Forty of these go in every robot, 24,000 a year. Each one ties a wheel roller's axle between two side plates.

From the head's bearing face it passes a 1.5 mm plate with a 2.2 mm hole, a 32 mm sleeve with a 2.1 mm bore, and a second 1.5 mm plate. An M2 lock nut 2.2 mm high goes on the far side. The sleeve carries the roller; the screw supplies the clamping and must not work loose.

The ends turn close to the floor. Round the screw's axis there is room for a 5 mm circle, and 2.5 mm of height at the head. Fitters tighten the nut while holding the head from its end. Indoor use.

Plates and sleeve make a 35 mm grip and the nut adds 2.2, so 38.5 mm under the head leaves 1.3 mm of thread showing beyond the nut. That is proof that its locking ring is fully engaged.

Only the last 6 mm is threaded. The thread starts 2.5 mm before the nut's seat, so the nut cannot run out of thread before it clamps. The rest is a plain 2 mm shank, which slides through the 2.1 mm bore without scraping.

The head is 3.8 mm across and 1.6 high, inside the room at the rim, and its upper edge is bevelled. A 1.5 mm hexagon socket, 1 mm deep, lets the fitter hold it from the end where no spanner would fit.

At 24,000 a year it is cold headed from C10C wire, with the thread rolled. Turning so long and thin a shank would be slow and waste most of the bar. Nickel plating keeps rust off.

The model, in CadQuery:

```python
"""Roller screw. A long screw with a low head and a short thread, which takes a lock nut."""

import math

import cadquery as cq

tie_d = 2
tie_len = 38.5
tie_head_d = 3.8
tie_head_h = 1.6
tie_key = 1.5
tie_key_deep = 1

tie_head = [(tie_head_d / 2, 0), (tie_head_d / 2, tie_head_h - 0.5), (tie_head_d / 2 - 0.5, tie_head_h)]

tip = 0.12 * tie_d
body = (
    cq.Workplane("XZ")
    .polyline([
        (0, -tie_len),
        (tie_d / 2 - tip, -tie_len),
        (tie_d / 2, tip - tie_len),
        (tie_d / 2, 0),
        *tie_head,
        (0, tie_head_h),
    ])
    .close()
    .revolve(360, (0, 0), (0, 1))
)
key = (
    cq.Workplane("XY", origin=(0, 0, tie_head_h))
    .polygon(6, tie_key / math.cos(math.pi / 6))
    .extrude(-tie_key_deep)
)

result = body.cut(key)
```
